Inside each side of a carrier's welded hull, one upright part holds three inner axle bearings and a drive unit. Take x along the hull and y up from the middle axle. The bearings sit at x = -730, 0 and 730, each with four M14 bolts on a 105 mm square and a 54 mm sleeve passing through. The drive's axis is at (-205, 104), with four M12 bolts 216 × 130 mm apart; its output and bolt heads pass through, reach 69 mm to each side of the axis and below it, and move 4 mm down and 18 mm up for chain adjustment. Chain tensioners need M12 bolts at x = ±420, y = 134 and 164. The bars for their jack screws, at (±382, 153), and a lug for the screw that adjusts the drive, at (-68, 183), enter the part with tabs 10 × 6 mm. Guards need M4 screws at y = 84 and x = -775, -475, -355, -55, 65, 365, 523 and 823. The floor is at y = -98 and rises at 45 degrees from x = 859 at the tail. Welded on, a stay at (-55, 190) and a web at x = -340 tie the part to the hull's side wall, cross members tie it to its twin, and a knee ties its front end to the nose. The chain pulls the drive towards the middle axle with up to 16.1 kN. The right side is the left one turned round. Water must drain along the floor. 200 a year.

Everything here is bolted or welded to one plane, so I use a single 4 mm plate of S355, laser cut, that stands on the floor and is tabbed and welded to it. Holes fit the collars of weld nuts, which are out of reach later.

The plate is 193 mm high for most of its length, and rises only at the drive and the tensioners. A notch 164 mm wide, open at the top, lets the drive's output drop in and leaves room for its adjustment. Below the notch, a window leaves two strips 32 mm high. The chain's pull bends these strips, so they need proving at peak torque on the first hull.

Both ends have a 45 degree toe. One lies on the tail's rake, and the nose knee laps the other; they change places when the same piece is turned round for the other side. Four windows save mass, and half-round openings at the floor let water pass. M4 threads hold the guards.

The part in build123d (millimetres):

```python
"""Bearing rail."""

import math
from build123d import *

def sin(degrees):
    return math.sin(math.radians(degrees))


def cos(degrees):
    return math.cos(math.radians(degrees))


def tan(degrees):
    return math.tan(math.radians(degrees))


def grid(dx, dy, at=(0, 0)):
    return [(at[0] + i * dx / 2, at[1] + j * dy / 2) for i in (SIDES if dx else (0,)) for j in (SIDES if dy else (0,))]


SIDES = (1, -1)
CLEAR = {3: 3.4, 4: 4.5, 5: 5.5, 6: 6.6, 8: 9, 10: 11, 12: 13.5, 14: 15.5, 16: 16.5}  # clearance holes
WELD_NUT = {12: (19, 10, 14.8, 1.4), 14: (22, 11, 16.8, 1.8)}  # DIN 929: across flats, height, hole for the collar, collar's height
TAB_PLAY = 0.2  # of a tab or spigot in its slot
TYRE_D = 660
AXLE_PITCH = 730
AXLE_Z = TYRE_D / 2
STATIONS = (-AXLE_PITCH, 0, AXLE_PITCH)
SKIN = 2
FLOOR_R = 4
FLOOR_Z = 230
FLOOR_TOP = FLOOR_Z + SKIN
FLOOR_TAB, FLOOR_TAB_YS = 40, (-AXLE_PITCH / 2, AXLE_PITCH / 2)  # rails and walls are tabbed to the floor
TAIL_Y = 957
TAIL_CUT = 97  # 45 degree rake under the tail
DRAIN_AT = (340, 560)
RAIL_T = 4
RAIL_HALF = 835
RAIL_TOP = 95
RAIL_HUMP = (-375, -35)
HUMP_TOP = 210
RAIL_TOE = 40  # a rail's rear toe lies on the rake under the tail, and its front toe on a nose knee
POST_XS, POST_TOP = (366, 442), 184  # the rail's posts that carry the tensioners
RAIL_WINDOWS = [(-510, 15, 250, 90), (210, 0, 220, 110), (500, 15, 260, 90), (-205, -38, 200, 56)]  # X, Y, length, height
UNIT_BOLTS = 105
PRIMARY_CHAIN = (19.05, 12.07, 11.68, 16.1, 1.9)
WHEEL_TEETH = 26
PINION_TEETH = 13
PRIMARY_LINKS = 44
SLEEVE_D = 54
MOTOR_X = -205
MOTOR_BOLTS = (216, 130)
MOTOR_NOTCH = 82
DRAW_X = 137
DRAW_Y = 76
DRAW_LUG = (20, 14, 6)
IDLER_X = 420
BOSS_YS = (134, 164)
JACK_OFF = 38
JACK_Y = 150
JACK_BAR = (18, 6)
JACK_TAB = 10
GUARD_XS = (-625, 215, 673)
GUARD_SCREW = (150, 84)


def outline(*corners):
    """A face through (x, y) corners; a third number is that corner's radius."""
    points = [Vector(c[0], c[1]) for c in corners]
    face = Face(Wire.make_polygon(points))
    if face.normal_at().Z < 0:
        face = Face(Wire.make_polygon(points[::-1]))
    for corner, point in zip(corners, points):
        if len(corner) > 2:
            face = face.fillet_2d(corner[2], [face.vertices().sort_by_distance(point)[0]])
    return face


def both_halves(corners):
    """The corners of one half, then their mirror images across x = 0."""
    return [*corners, *[(-c[0], *c[1:]) for c in reversed(corners)]]


def holes(d, points):
    """Round holes in the open sketch."""
    with Locations(*points):
        Circle(d / 2, mode=Mode.SUBTRACT)


def tab_slots(length, width, points):
    """Slots for tabs of that size in the open sketch."""
    with Locations(*points):
        Rectangle(length + TAB_PLAY, width + TAB_PLAY, mode=Mode.SUBTRACT)


GUARD_SCREWS = [p for x in (*GUARD_XS, MOTOR_X) for p in grid(2 * GUARD_SCREW[0], 0, (x, GUARD_SCREW[1]))]
BOSS_AT = [(s * IDLER_X, y) for s in (-1, 1) for y in BOSS_YS]
JACK_AT = [(s * (IDLER_X - JACK_OFF), JACK_Y + JACK_BAR[1] / 2) for s in (-1, 1)]


def pitch_radius(pitch, teeth):
    return pitch / 2 / sin(180 / teeth)


def chain_path(pitch, wheels):
    """A chain round wheels (x, y, teeth, 1 or -1 as it wraps them): its length in pitches, its pins, and the angle of a tooth gap of each wheel. The first wheel has a gap on top."""
    radii = [sense * pitch_radius(pitch, teeth) for _, _, teeth, sense in wheels]
    spans = [(Vector(b[:2]) - Vector(a[:2]), p - q) for a, b, p, q in zip(wheels, wheels[1:] + wheels[:1], radii, radii[1:] + radii[:1])]
    headings = [math.degrees(math.atan2(span.Y, span.X) + math.asin(step / span.length)) for span, step in spans]
    length, pins, gaps, s = 0, [], [], (180 - headings[-1]) * wheels[0][2] / 360 % 1
    for k, (x, y, teeth, sense) in enumerate(wheels):
        wrap = sense * (headings[k] - headings[k - 1]) % 360 * teeth / 360
        run = math.sqrt(spans[k][0].length ** 2 - spans[k][1] ** 2) / pitch
        gaps.append(headings[k - 1] + sense * (s * 360 / teeth - 90))
        while s < wrap + run:
            heading, ahead = headings[k - 1] + sense * min(s, wrap) * 360 / teeth, max(s - wrap, 0) * pitch
            pins.append(Vector(x + radii[k] * sin(heading) + ahead * cos(heading), y - radii[k] * cos(heading) + ahead * sin(heading)))
            s += 1
        s, length = s - wrap - run, length + wrap + run
    return length, pins, gaps


def taut(pitch, wheels, links, short, long):
    """The setting between short and long at which a chain of so many links is taut."""
    for _ in range(40):
        middle = (short + long) / 2
        short, long = (middle, long) if chain_path(pitch, wheels(middle))[0] < links else (short, middle)
    return middle


def primary_wheels(motor_y):
    return [(0, 0, WHEEL_TEETH, 1), (MOTOR_X, motor_y, PINION_TEETH, 1)]


MOTOR_Y = taut(PRIMARY_CHAIN[0], primary_wheels, PRIMARY_LINKS, 40, 160)

low, notch, near, far = FLOOR_TOP - AXLE_Z, MOTOR_Y - MOTOR_NOTCH, *POST_XS
fold = TAIL_Y - TAIL_CUT - SKIN * tan(45 / 2)
toe, toe_y = fold + RAIL_TOE, low + RAIL_TOE
end = [(-RAIL_HALF, RAIL_TOP, 4), (-RAIL_HALF, toe_y + toe - RAIL_HALF, 30), (-toe, toe_y, 2), (-fold, low, FLOOR_R)]
with BuildPart() as rail:
    with BuildSketch():
        add(outline(*both_halves(end), (far, RAIL_TOP, 10), (far, POST_TOP, 12), (near, POST_TOP, 12), (near, RAIL_TOP, 10),
                    (RAIL_HUMP[1], RAIL_TOP, 10), (RAIL_HUMP[1], HUMP_TOP, 4), (MOTOR_X + MOTOR_NOTCH, HUMP_TOP, 10), (MOTOR_X + MOTOR_NOTCH, notch, 15), (MOTOR_X - MOTOR_NOTCH, notch, 15),
                    (MOTOR_X - MOTOR_NOTCH, HUMP_TOP, 10), (RAIL_HUMP[0], HUMP_TOP, 12), (-far, POST_TOP, 12), (-far, RAIL_TOP, 10)))
        with Locations(*[(x, low) for x in FLOOR_TAB_YS]):
            Rectangle(FLOOR_TAB, 2 * SKIN)
        with Locations(*[(x, 0) for x in STATIONS]):
            holes(SLEEVE_D + 40, [(0, 0)])
            holes(WELD_NUT[14][2], grid(UNIT_BOLTS, UNIT_BOLTS))
        holes(WELD_NUT[12][2], grid(*MOTOR_BOLTS, (MOTOR_X, MOTOR_Y)))
        tab_slots(JACK_TAB, JACK_BAR[1], JACK_AT)
        tab_slots(JACK_TAB, DRAW_LUG[2], [(MOTOR_X + DRAW_X, MOTOR_Y + DRAW_Y + DRAW_LUG[2] / 2)])
        holes(CLEAR[12], BOSS_AT)
        holes(4, GUARD_SCREWS)
        holes(30, grid(2 * DRAIN_AT[1], 0, (0, low)))  # limber holes
        for x, y, length, height in RAIL_WINDOWS:
            with Locations((x, y)):
                RectangleRounded(length, height, 25, mode=Mode.SUBTRACT)
    extrude(amount=RAIL_T)

result = rail.part
```
